Four of these swing the fingers of a robot gripper, two to a finger, and keep each finger parallel as it closes. That makes 1,600 a year.

The pivots are 55.61 mm apart, both on 4 mm steel pins. At the first, the link turns on a pin fixed in the housing, in a slot 26.3 mm wide whose floor is 5.5 mm behind the pin's axis. At the second, it carries the finger, which is 10 mm thick there and reaches up to 8.7 mm back from the pin toward the first pivot.

The link swings through 53°. Its twin moves parallel to it, and their centre lines come within 9.9 mm when the gripper is shut.

A part held at the very tips of the fingers loads one link with up to 700 N of pull and the other with 300 N of push. The payload also pushes the fingers sideways, along the pins, so side play matters. The links are open to dust and splashes.

Sideways load is what a narrow link resists badly, so I use the whole slot: the link is 26 mm wide along the pins, with 0.3 mm of play. In the other direction the twin sets the limit. At 9 mm the two pass with 0.9 mm between them, and the rounded end clears the slot's floor by 1 mm.

The far end is a fork. Its 10.3 mm slot takes the finger between two cheeks of 7.85 mm and is 12 mm deep from the pin. Its corners are rounded by 3.2 mm, so the full width lasts to 8.8 mm, just past the finger's 8.7.

The weakest section is across the fork's eyes: 700 / (5 × 15.7) = 9 MPa. Light alloy is plenty, so the link is milled from 6061 and anodised black. The first pivot's hole is reamed to 4.03 mm to turn on its fixed pin.

The model, in build123d:

```python
"""Finger link. Two of them keep each finger parallel."""

import math
from dataclasses import dataclass
from build123d import *

PITCH = {2: 0.4, 2.5: 0.45, 3: 0.5, 4: 0.7, 5: 0.8, 6: 1, 8: 1, 10: 1.5, 20: 1.5}  # M8 and M20 are connector threads
LINK_RUN = (44, 34)  # from a pivot to the finger, open
LINK_W = 9
LINK_T = 26
KNUCKLE_T = 10
SIDE_PLAY = 0.3
FORK_DEPTH = 12
FORK_R = 3.2
PIN_D = 4
LINK_L = math.hypot(*LINK_RUN)
LINK_FORKS = ((LINK_L - FORK_DEPTH, LINK_L + LINK_W, KNUCKLE_T + SIDE_PLAY),)
DOWN = (Align.CENTER, Align.CENTER, Align.MAX)


@dataclass
class Holes:
    """Like holes, each running down the -z of its place. kind: drill, flat (a counterbore), sink, ream, bore or tap."""

    kind: str
    d: float
    depth: float
    places: list
    through: bool = False

    @property
    def pilot(self):
        """Diameter and depth of the drill that goes first."""
        d = {"tap": round(self.d - PITCH.get(self.d, 0), 2), "ream": round(self.d - (0.1 if self.d < 3 else 0.2), 1)}.get(self.kind, self.d)
        more = {"tap": 2 * PITCH.get(self.d, 0), "ream": 1}.get(self.kind, 0)
        return d, self.depth + (0 if self.through else more)


def drill(sets):
    for holes in sets:
        with Locations(*holes.places):
            if holes.kind == "sink":
                Cone(1.5, holes.d - 1.5, holes.d - 3, mode=Mode.SUBTRACT)
                continue
            Cylinder(holes.d / 2, holes.depth, align=DOWN, mode=Mode.SUBTRACT)
            if holes.pilot[1] > holes.depth:
                Cylinder(holes.pilot[0] / 2, holes.pilot[1], align=DOWN, mode=Mode.SUBTRACT)


def forks(slots):
    """Slots across a link, each (from, to, width)."""
    with BuildSketch(Plane.XZ, mode=Mode.PRIVATE) as sketch:
        for start, end, width in slots:
            with Locations(((start + end) / 2, 0)):
                RectangleRounded(end - start, width, FORK_R)
    return sketch.sketch


def link_holes():
    return [Holes("ream", PIN_D + 0.03, LINK_T, [Pos(0, 0, LINK_T / 2)], True), Holes("ream", PIN_D, LINK_T, [Pos(LINK_L, 0, LINK_T / 2)], True)]


with BuildPart() as link:
    with BuildSketch():
        SlotCenterPoint((LINK_L / 2, 0), (0, 0), LINK_W)
    extrude(amount=LINK_T / 2, both=True)
    extrude(forks(LINK_FORKS), LINK_W, both=True, mode=Mode.SUBTRACT)
    drill(link_holes())

result = link.part
```
